The inner half of a walking toy's left thigh takes the drive from a rocking lever: up to 1.4 N m about the hip. Datum is the hip axis and the leg's seam plane. The lever lies 11 mm inward, with a round-ended key 7 mm wide and 2.4 mm high, from 12.5 mm below the axis to 15.5 mm above, and a pilot for a 2.6 mm screw 9 mm below. A 4 mm rod passes on the axis; a fixed 3 mm rod, 14.5 mm behind, moves 1.7 mm up and down relative to the thigh. A steel link, 6 by 1 mm, runs down the seam plane 11 mm behind the axis and needs guiding sideways. The outer half's screw posts are 10 mm forward and 8 mm up, and 1 mm back and 35 mm down. The shin's socket is 26.2 mm wide (9.1 forward to 17.1 back) and 9.05 mm deep, from 57 to 72 mm down; its 8.2 mm screw well crosses 1 mm back, 65.5 mm down. A round opening in the shin, 14 mm across, takes the thigh's knee 11 mm forward and 55.5 mm down. Higher than 18 mm below the axis, the pelvis is 12.5 mm inward.

A screw alone, 9 mm from the hip, would carry 1,400/9 = 156 N in thin plastic. So the thigh has a socket that fits the lever's key with 0.06 mm all round, and the screw only holds the two together. With 2 mm of full flank over the straight 21 mm, the pressure is 1,400 × 6/(2 × 21²) = 9.5 MPa, which ABS bears. A 1.6 mm wall lines the socket and seats the screw head.

The half is moulded in ABS, opening sideways along all rods and screws, and painted. The hip rod has a 4.8 mm hole. The rear rod has a slot 4.2 by 7 mm, since it sweeps 3 + 2 × 1.7 = 6.4 mm.

Two ribs, 17 and 45 mm below the hip, have notches 0.8 mm deep that close round the link with those of the outer half. At the bottom a tongue 26 mm wide and 9 mm deep fits the shin's socket, with an 8.5 mm hole for the well.

The part in build123d (millimetres):

```python
"""Left thigh inner. z counts up from the floor, with the hip axis at z = 186; x counts outward from the seam plane, y backward from the hip axis."""

import math
from functools import cache
from build123d import *

WALL = 1.6
RIB = 1.2
DRAFT = 1.5
BOSS_DRAFT = 0.6
SCORE, SCORE_DEPTH = 0.7, 0.4  # panel lines
PILOT, CLEAR = 2.1, 2.9
POST_D, WELL_D, WELL_BORE = 5.4, 8.2, 5.4
SPIGOT = 1.0  # a post's tip enters its well by this
SEAT = SPIGOT + WALL  # from the joint to the screw head
LEAD_IN = 0.4  # chamfer at the mouth of a bore
HIP_Z = 186
LEG_X = 35
LINK_Y, LINK_RUN_Y = 14.5, 11  # the parallel link's eyes, and its strip between them, stand behind hip and ankle by this
HIP_DOME = [(20.3, 0), (19.3, 4.5), (16, 10.5), (11.5, 14.5)]
HIP_FLAT, HIP_RIVETS = 11, [(-12.5, 198), (-15.5, 182.5)]
THIGH = [(129.3, -11, 14, 9.5, 9.5), (135, -15.5, 18, 14, 14), (145, -18.5, 20, 17.3, 16), (158, -19.5, 20.8, 19, 15.3), (166, -19, 20.5, 19, 10.3),
         (176, -16, 17, 18.2, 9.8), (187, -8, 9, 16.2, 9), (192, -4, 5, 12, 8)]  # height, front, back, outer and inner width
MUSCLE = [(132, -16, 0, 7, 0.3), (138, -21, 0, 11.8, 0.3), (150, -23.5, -2, 13.3, 0.3), (158, -23.3, -5, 10.5, 0.25), (166, -22, -9, 5, 0.1),
          (171, -20, -13, 1.5, 0.1)]
KNEE_AT, KNEE_R, KNEE_W = (-11, 130.5), 6.5, 15
THIGH_CAP_AT = (1, 151)
HIP_CREASE = [(-20.5, 171.5), (-9, 187)]
THIGH_TONGUE, TONGUE_W = [(-9, 113), (17, 113), (17, 137), (-9, 137)], 9
HIP_ROD_D = 4
RUN = 0.1
HIP_ROD_L = 98
LEVER_KEY, LEVER_KEY_W, LEVER_SOCKET = (-9, 12), 7, 2.4  # the key that turns the thigh: the centres of its round ends below and above the hip, its width, its depth in the thigh
LEVER_SCREW_Z = HIP_Z + LEVER_KEY[0]
LINK_T = 1
LINK_W = 6
THIGH_SCREWS, LINK_GUIDES = [(-10, 194), THIGH_CAP_AT], [141, 169]
KNEE_SCREW = (1, 120.5)
OUTER, INNER = (Plane.YZ, 1), (Plane.YZ, -1)
FAR = 60


def tan(angle):
    return math.tan(math.radians(angle))


def polar(radius, angle, about=(0, 0)):
    return about[0] + radius * math.cos(math.radians(angle)), about[1] + radius * math.sin(math.radians(angle))


def spot(half, u, v, h):
    return half[0].from_local_coords((u, v, half[1] * h))


def pull(half):
    return half[0].z_dir * half[1]


def box(u0, u1, v0, v1):
    return [(u0, v0), (u1, v0), (u1, v1), (u0, v1)]


def around(at, wide, high):
    return box(at[0] - wide / 2, at[0] + wide / 2, at[1] - high / 2, at[1] + high / 2)


def shrunk(outline, by):
    """The outline with every side moved inward."""
    turn = math.copysign(1, sum(a[0] * b[1] - b[0] * a[1] for a, b in zip(outline, outline[1:] + outline[:1])))
    points, moved = [Vector(p) for p in outline], []
    for a, b, c in zip(points[-1:] + points, points, points[1:] + points[:1]):
        m, n = (Vector(-d.Y, d.X).normalized() * turn for d in (b - a, c - b))
        moved.append(tuple(b + (m + n) * (by / (1 + m.dot(n))))[:2])
    return moved


def loop(half, outline, h, r=0):
    """The outline as a wire at height h, its corners rounded by r."""
    points = [spot(half, u, v, h) for u, v in outline]
    if r <= 0:
        return Wire.make_polygon(points)
    corners = []
    for a, b, c in zip(points[-1:] + points, points, points[1:] + points[:1]):
        p, q = (a - b).normalized(), (c - b).normalized()
        angle = math.acos(p.dot(q)) / 2
        corners.append((b + p * (r / math.tan(angle)), b + (p + q).normalized() * (r / math.sin(angle) - r), b + q * (r / math.tan(angle))))
    return Wire([e for c, d in zip(corners, corners[1:] + corners[:1]) for e in (Edge.make_three_point_arc(*c), Edge.make_line(c[2], d[0]))])


def ruled(loops):
    """A loft with straight flanks, whose flat faces are true planes."""
    faces = Solid.make_loft(loops, True).faces()
    return Solid(Shell([Face(f.outer_wire()) if f.geom_type == GeomType.BSPLINE and f.is_planar else f for f in faces]))


def stack(half, outline, levels, r=0):
    """A ruled body through the outline at levels of (height, how far it is drawn in)."""
    return ruled([loop(half, shrunk(outline, by), h, r and max(r - by, 0.3)) for h, by in levels])


def prism(half, outline, h0, h1, draft=DRAFT, r=0):
    """Has its size at h0, and narrows toward h1."""
    return stack(half, outline, [(h0, 0), (h1, abs(h1 - h0) * tan(draft))], r)


def block(half, outline, top, bevel, inset=0, r=0, draft=DRAFT):
    """A drafted lump with a bevelled top that stands on the parting plane; with inset, the room inside it."""
    bevel, top, foot = max(bevel - 0.6 * inset, 0.3), top - inset, -2 - abs(inset) / 2
    return stack(half, outline, [(h, inset + h * tan(draft) + by) for h, by in ((foot, 0), (top - bevel, 0), (top, bevel))], r)


def turned(half, at, profile, curve=()):
    """Revolved about the pull through a profile of (radius, height) that starts and ends on the axis; curve: the first and last point of a smooth stretch."""
    points = [spot(half, at[0] + r, at[1], h) for r, h in profile]
    return Solid.revolve(Face(chain(points, curve)), 360, Axis(spot(half, *at, 0), pull(half)))


def chain(points, curve=()):
    if not curve:
        return Wire.make_polygon(points)
    rest = points[curve[1]:] + points[:curve[0] + 1]
    return Wire([Edge.make_spline(points[curve[0]:curve[1] + 1]), *(Edge.make_line(a, b) for a, b in zip(rest, rest[1:]))])


def peg(half, at, d, h0, h1, draft=BOSS_DRAFT):
    """A round pin of diameter d at h0 that narrows toward h1; a negative draft widens it."""
    return turned(half, at, [(0, h0), (d / 2, h0), (d / 2 - abs(h1 - h0) * tan(draft), h1), (0, h1)])


def knob(half, at, d, top, edge, inset=0, foot=-2):
    """A round lump with a rounded edge."""
    r, top, edge = d / 2 - inset, top - inset, max(edge - inset, 0.4)
    arc = [polar(edge, a, (r - edge, top - edge)) for a in (6, 45, 84)]
    return turned(half, at, [(0, foot - abs(inset) / 2), (r + (top - foot) * tan(BOSS_DRAFT), foot - abs(inset) / 2), *arc, (0, top)], (2, 4))


def dome(half, at, profile, inset=0):
    """A crowned disc through (radius, height) with a flat top."""
    inner = moved_in(profile, inset)
    top = profile[-1][1] - inset
    inner[0], inner[-1] = (profile[0][0] - inset, 0), (inner[-1][0], top)
    foot = -2.3 - abs(inset) / 2
    return turned(half, at, [(0, foot), (inner[0][0] + 0.1, foot), (inner[0][0], -0.4), *inner[1:], (0, top)], (2, len(inner) + 1))


def moved_in(profile, by):
    """An open profile, offset toward its axis."""
    points = [Vector(p) for p in profile]
    ways = [(b - a).normalized() for a, b in zip(points[:1] + points, points[1:] + points[-1:])]
    return [(p.X - w.Y * by, p.Y + w.X * by) for p, w in zip(points, ways)]


def flowing(rows, step=0.2):
    """Many close rows, on curves that pass through the given ones and never overshoot them."""
    spans = [math.hypot(b[0] - a[0], max(abs(q - p) for p, q in zip(a[1:4], b[1:4]))) for a, b in zip(rows, rows[1:])]
    rates = [[(q - p) / s for p, q in zip(a, b)] for a, b, s in zip(rows, rows[1:], spans)]
    slopes = [rates[0], *([2 * p * q / (p + q) if p * q > 0 else 0 for p, q in zip(a, b)] for a, b in zip(rates, rates[1:])), rates[-1]]
    fine = []
    for k, s in enumerate(spans):
        for t in (i / round(s / step) for i in range(round(s / step))):
            fine.append([(1 + 2 * t) * (1 - t) ** 2 * a + t * (1 - t) ** 2 * s * p + t * t * (3 - 2 * t) * b + t * t * (t - 1) * s * q
                         for a, b, p, q in zip(rows[k], rows[k + 1], slopes[k], slopes[k + 1])])
    return fine + [list(rows[-1])]


def hull(half, rows, inset=0, sections=14):
    """A smooth half body along v through rows of (v, u0, u1, height, fullness), drafted all round; with inset, the room inside it."""
    fine, laid, way = flowing(rows), [], math.copysign(1, inset)
    low, high = rows[0][0], rows[-1][0]
    for row in fine:
        if inset > 0 and not low + inset <= row[0] <= high - inset:
            continue
        near = [(r, way * math.sqrt(inset ** 2 - (r[0] - row[0]) ** 2)) for r in fine if abs(r[0] - row[0]) <= abs(inset)]
        u0, u1, top = (sign * way * min(way * (sign * r[i] - w) for r, w in near) for i, sign in ((1, -1), (2, 1), (3, 1)))
        if not inset or (u1 - u0 > 2.5 and top > 1):
            laid.append((row[0] if inset >= 0 else row[0] - inset * (2 * (row[0] - low) / (high - low) - 1), u0, u1, top, row[4]))
    foot, arches = -1.5 - abs(inset) / 2, []
    for k in range(sections):
        v, u0, u1, top, full = laid[round(k * (len(laid) - 1) / (sections - 1))]
        mid, wide, tilt = (u0 + u1) / 2, (u1 - u0) / 2, tan(DRAFT) * (1 - 2 * k / (sections - 1))
        shoulder = [(1, foot), (1, (0.36 + 0.48 * full) * top), (0.54 + 0.42 * full, top)]
        poles = [(-a, h) for a, h in shoulder] + [(0, top)] + shoulder[::-1]
        poles = [spot(half, mid + a * (wide - h * tan(DRAFT)), v + h * tilt, h) for a, h in poles]
        arches.append(Wire([Edge.make_bspline(poles, [0, 0, 0, 0, 1, 2, 3, 4, 4, 4, 4], 3)]))
    skin = Shell.make_loft(arches).face()
    *rims, first, last = skin.edges().sort_by(lambda e: (e @ 0.5).dot(pull(half)))
    chords = [Edge.make_line(e @ 0, e @ 1) for e in (first, last)]
    return Solid(Shell([skin, Face(Wire([*rims, *chords])), Face(Wire([first, chords[0]])), Face(Wire([last, chords[1]]))]))


def height(half, body, at):
    """How far the body's surface stands over a point of the parting plane."""
    start = spot(half, *at, 0)
    return max((p - start).dot(pull(half)) for p, _ in body.find_intersection_points(Axis(start, pull(half))))


def stroke(line, wide):
    """The outline of an open polyline drawn with a width."""
    points = [Vector(p) for p in line]
    normals = [Vector(a.Y - b.Y, b.X - a.X).normalized() for a, b in zip(points, points[1:])]
    sides = [(m + n) * (wide / 2 / (1 + m.dot(n))) for m, n in zip(normals[:1] + normals, normals + normals[-1:])]
    return [tuple(p + s)[:2] for p, s in zip(points, sides)] + [tuple(p - s)[:2] for p, s in zip(points, sides)][::-1]


def scores(half, floor, lines, wide=SCORE, low=-1):
    """Cutters for panel lines, which go down to the floor body."""
    cutters = [prism(half, stroke(line, wide), low, FAR, -0.3) for line in lines]
    return [s for c in cutters for s in c.cut(*floor).solids()]


def under(half):
    """All that lies on the other side of the parting plane."""
    return prism(half, box(-400, 400, -400, 400), -120, 0, 0)


def cut_all(bodies, cutters):
    """The union of the bodies, less the cutters."""
    whole = bodies[0].fuse(*bodies[1:]) if len(bodies) > 1 else bodies[0]
    return (whole.cut(*cutters) if cutters else whole).solids()


def drill(half, at, d, h0, h1):
    return peg(half, at, d, h0, h1, 0)


def boss(half, at, d, tip=0):
    """A round boss that rises from its tip to the wall."""
    return peg(half, at, d, tip, FAR, -BOSS_DRAFT)


def rib(half, outline, tip):
    return prism(half, outline, tip, FAR, -BOSS_DRAFT)


def post(half, at, joint=0):
    """The boss that a screw cuts its thread in; its tip centres the well of the other half."""
    return boss(half, at, POST_D, joint - SPIGOT)


def pilot(half, at, tip, end):
    return turned(half, at, [(0, tip - 0.1), (PILOT / 2 + 0.4, tip - 0.1), (PILOT / 2 + 0.04, tip + 0.3),
                             (PILOT / 2 + 0.04 - (end - tip) * tan(BOSS_DRAFT), end), (0, end)])


def bearing(half, at, d, mouth, end):
    """A bore for a pin: true to size over its last 2.8 mm, drafted from there to its mouth."""
    land = end - 2.8
    return turned(half, at, [(0, mouth), (d / 2 + (land - mouth) * tan(BOSS_DRAFT), mouth), (d / 2, land), (d / 2, end), (0, end)])


def lead_in(half, at, d, h, way=1):
    """The chamfer of a bore that opens at height h and runs on that way."""
    mouth, end = h - way * 0.1, h + way * (LEAD_IN + 0.1)
    return turned(half, at, [(0, mouth), (d / 2 + LEAD_IN + 0.1, mouth), (d / 2 - 0.1, end), (0, end)])


def well(half, at, joint=0):
    """The boss that a screw's head sinks into."""
    return boss(half, at, WELL_D, joint)


def well_bore(half, at, joint=0):
    socket, bore = POST_D / 2 + 0.08, WELL_BORE / 2
    levels = [(0, -0.1), (socket + 0.15, -0.1), (socket, SPIGOT), (CLEAR / 2, SPIGOT), (CLEAR / 2, SEAT), (bore, SEAT),
              (bore + FAR * tan(BOSS_DRAFT), FAR), (0, FAR)]
    return turned(half, at, [(r, h + joint) for r, h in levels])


def fixings(half, skin, screws, posts):
    """Bosses and their holes at each screw: posts in one half, wells in the other."""
    if not posts:
        return [well(half, at) for at in screws], [well_bore(half, at) for at in screws]
    ends = [min(23, *(height(half, skin, polar(1, a, at)) - WALL for a in (0, 120, 240))) for at in screws]
    return [post(half, at) for at in screws], [pilot(half, at, -SPIGOT, end - 0.3) for at, end in zip(screws, ends)]


def lever_key(half, hip, grow, h0, h1, draft=BOSS_DRAFT):
    """The round-ended key between leg lever and thigh, larger all round by grow."""
    r = LEVER_KEY_W / 2 + grow
    return prism(half, box(-r, r, hip + LEVER_KEY[0] - r, hip + LEVER_KEY[1] + r), h0, h1, draft, r - 0.25)


def hollow(half, room, bosses=()):
    """What a half shell's core takes away: its room and all beyond the parting, but for the bosses."""
    return cut_all([*room, under(half)], bosses)


def thigh_form(half, inset=0):
    column = 3 if half is OUTER else 4
    bodies = [hull(half, [(*r[:3], r[column], 0.3) for r in THIGH], inset, 16), block(half, THIGH_TONGUE, TONGUE_W, 1, inset),
              knob(half, KNEE_AT, 2 * KNEE_R, KNEE_W, 4, inset)]
    bodies.append(hull(half, MUSCLE, inset, 12))
    if half is OUTER:
        return bodies + [dome(half, (0, HIP_Z), HIP_DOME, inset), knob(half, (0, HIP_Z), 20, 19.3, 2.5, inset)]
    return bodies + [knob(half, (0, HIP_Z), 2 * HIP_DOME[0][0] - 0.2, HIP_FLAT, 2.5, inset), knob(half, THIGH_CAP_AT, 23, 19.3, 2.5, inset),
                     knob(half, THIGH_CAP_AT, 17, 22.3, 2.5, inset, -2.6)]


def thigh_opening(half):
    """The parallel link leaves by the tongue."""
    return prism(half, box(LINK_RUN_Y - 4, LINK_RUN_Y + 4, 110, 117), -3, 2)


def thigh_windows(half):
    knee = drill(half, KNEE_SCREW, (POST_D if half is OUTER else WELL_D) + 0.3, TONGUE_W - 2.2, TONGUE_W + 1)
    if half is OUTER:
        return [knee]
    socket = lever_key(half, HIP_Z, 0.06, HIP_FLAT - LEVER_SOCKET, HIP_FLAT + 1, -BOSS_DRAFT)
    return [knee, socket, drill(half, (0, LEVER_SCREW_Z), CLEAR, 5, HIP_FLAT), drill(half, (0, HIP_Z), HIP_ROD_D + 0.8, 5, HIP_FLAT),
            prism(half, around((LINK_Y, HIP_Z), 4.2, 7), 8, HIP_FLAT + 1, 0, 2)]


def link_guide(half, z):
    """A notched rib. The two halves' notches close round the link and keep its upper eye in line with the link rod."""
    notch = prism(half, around((LINK_RUN_Y, z), LINK_W + 0.5, 4), LINK_T / 2 + 0.3, -0.5, -10)
    return rib(half, box(LINK_RUN_Y - LINK_W / 2 - 2.2, 24, z - RIB / 2, z + RIB / 2), 0) - notch


@cache
def thigh_half(half):
    outer = half is OUTER
    with BuildPart() as thigh:
        add(thigh_form(half))
        skin = thigh.part
        bosses, holes = fixings(half, skin, THIGH_SCREWS, outer)
        floor = thigh_form(half, SCORE_DEPTH)
        lines = [[(-25, 160), (-21.2, 160), (-17, 153.5), (-3 if outer else -12, 155)]] + [HIP_CREASE if outer else [(-19, 173.5), (-7, 173.5)]]
        add(scores(half, [floor[0], floor[3], floor[4]], lines), mode=Mode.SUBTRACT)
        if outer:
            add([knob(half, at, 2.4, height(half, skin, at) + 1.3, 1, foot=1) for at in HIP_RIVETS])
            bosses.append(boss(half, (0, HIP_Z), 7, 2))  # takes the hip rod's end
            holes += [bearing(half, (0, HIP_Z), HIP_ROD_D + RUN, 1, HIP_ROD_L / 2 - LEG_X + 0.4), lead_in(half, (0, HIP_Z), HIP_ROD_D + RUN, 2)]
        else:
            bosses.append(lever_key(half, HIP_Z, WALL, HIP_FLAT - LEVER_SOCKET - WALL, HIP_FLAT, -BOSS_DRAFT))  # round the lever's socket
        bosses += [link_guide(half, z) for z in LINK_GUIDES]
        add(hollow(half, thigh_form(half, WALL), bosses), mode=Mode.SUBTRACT)
        add([*holes, thigh_opening(half), *thigh_windows(half)], mode=Mode.SUBTRACT)
    return thigh.part


result = thigh_half(INNER)
```
